- Insulator for one pole of a 240 V, 125 A meter socket. It holds an upper and a lower jaw, each bolted to its strap.
- Datum: centre of the block's footprint on a flat, earthed steel plate; z toward the meter.
- The plate ends at y = ±28, and a second earthed sheet, 1.5 mm thick and right under it, at y = ±38. The block's ends overhang both. Two 4.8 mm tapping screws at y = ±17 pass through the plate and bite in the sheet.
- Jaws: centred at y = ±38. Each has a foot 18 mm wide and 19 mm long, on a strap 24 mm wide and 3 mm thick. The lower strap widens from 24 mm at y = -34 to 42 mm at y = -52. The straps' undersides are at z = 30 and they run outward, away from the other jaw.
- An M6 screw from behind clamps each jaw to its strap. These joints run warm and must stay tight for decades.
- The other pole stands 73 mm to one side; an earthed wing comes within 33 mm on the other.
- Live metal keeps 9.5 mm from earthed metal through air and 12.7 mm over surfaces.
- Loads: 222 N toward the plate as a meter goes in; in a fault, 6.4 kN per metre sideways.
- 16,000 a year.

Heat, fault force and a joint that may never loosen rule out a soft plastic. The block is glass-filled polyester, compression moulded, which stays stiff when warm. At 16,000 a year the mould pays.

- **Joints:** a 13 mm hexagonal brass sleeve, 9 mm long, is moulded in under each seat and lies flush at both ends. The screw clamps metal only, so creep in the plastic cannot slacken it.
- **Seats at z = 30:** the jaw screw's head, 5.5 mm high under the sleeve, then stays 15.5 mm above the earthed plate.
- **Hump:** the middle rises 14 mm above the seats. Its end faces stand under 1 mm from jaw and strap and keep both from turning.
- **Fixing:** two screws sit in wells 39 mm deep, so their earthed heads are far from the jaws over the surface. They hold the block against 6.4 x 104 mm = 0.67 kN sideways.
- **Moulding:** pockets from above and below leave walls of 4 to 8 mm in most places, which cure evenly. Faces have 1 degree of draft.

The model, in FreeCAD:

```python
"""Socket block."""

import math

import FreeCAD as App
import Part
from FreeCAD import Vector

SHEET = 1.5
PLAY = 0.3
DRAFT = 1
NUT_AF = 10
INSERT_L = 9
CLEAR = 5.5
WELL = 12
SOCKET_BRIDGE_H = 70.5
JAW_Y = 38
JAW_L = 19
SLEEVE_AF = 13
BLOCK_H = SOCKET_BRIDGE_H + SHEET
SEAT_H = 102
HUMP_H = 116
BLOCK_W, BLOCK_L, BLOCK_SCREW_Y, FOOT = 27, 104, 17, 5
BLOCK_JAWS = [(0, -JAW_Y), (0, JAW_Y)]
STRAP_END = JAW_L / 2


def rounded(width, length, r, z):
    """A rectangular wire with rounded corners, centred on the z axis."""
    x, y = width / 2 - r, length / 2 - r
    corners = [(x, y, 0), (-x, y, 90), (-x, -y, 180), (x, -y, 270)]
    arcs = [Part.makeCircle(r, Vector(cx, cy, z), Vector(0, 0, 1), a, a + 90) for cx, cy, a in corners]
    edges = []
    for arc, following in zip(arcs, arcs[1:] + arcs[:1]):
        side = Part.makeLine(arc.valueAt(arc.LastParameter), following.valueAt(following.FirstParameter))
        edges += [arc, side]
    return Part.Wire(edges)


def drafted(size, places, start, end, r=1.5, draft=DRAFT):
    """Moulded pads or pockets, round or oblong, that narrow from start to end."""
    height = abs(end - start)
    inset = height * math.tan(math.radians(draft))
    if isinstance(size, tuple):
        width, length = size
        wide = rounded(width, length, r, start)
        narrow = rounded(width - 2 * inset, length - 2 * inset, r - inset, end)
        pad = Part.makeLoft([wide, narrow], True, True)
    else:
        pad = Part.makeCone(size / 2, size / 2 - inset, height, Vector(0, 0, start), Vector(0, 0, end - start))
    return [pad.translated(Vector(x, y, 0)) for x, y in places]


def insert_form(flats):
    """A hexagon with a groove, its top at z = 0."""
    radius = flats / 2 / math.cos(math.radians(30))
    angles = [math.radians(60 * i) for i in range(7)]
    points = [Vector(radius * math.cos(a), radius * math.sin(a), 0) for a in angles[:6]]
    hexagon = Part.Face(Part.makePolygon(points + points[:1]))
    upper = hexagon.extrude(Vector(0, 0, -INSERT_L / 3))
    lower = upper.translated(Vector(0, 0, -2 * INSERT_L / 3))
    core = Part.makeCylinder((flats - 1) / 2, INSERT_L, Vector(0, 0, -INSERT_L))
    return core.multiFuse([upper, lower]).removeSplitter()


def inserts(places, top, flats=NUT_AF):
    """They lie flush, so a joint that carries current is clamped on metal alone."""
    return [insert_form(flats).translated(Vector(x, y, top)) for x, y in places]


seat, hump = SEAT_H - BLOCK_H, HUMP_H - BLOCK_H
screws = [(0, -BLOCK_SCREW_Y), (0, BLOCK_SCREW_Y)]
block = drafted((BLOCK_W, BLOCK_L), [(0, 0)], 0, hump, 3)[0]

pockets = []
for way in (-1, 1):  # the step keeps jaw and strap from turning
    pockets += drafted((40, 40), [(0, way * (JAW_Y - STRAP_END - 2 * PLAY + 20))], hump, seat)
pockets += drafted(WELL, screws, hump, FOOT)
pockets += drafted((13, 13), [(0, 0)], hump, FOOT)
pockets += drafted((19, 19), BLOCK_JAWS, 0, seat - INSERT_L, 4)
pockets += drafted(CLEAR, screws, FOOT, 0)
pockets += inserts(BLOCK_JAWS, seat, SLEEVE_AF)
for pocket in pockets:
    block = block.cut(pocket)

result = block.removeSplitter()
Part.show(result)
```
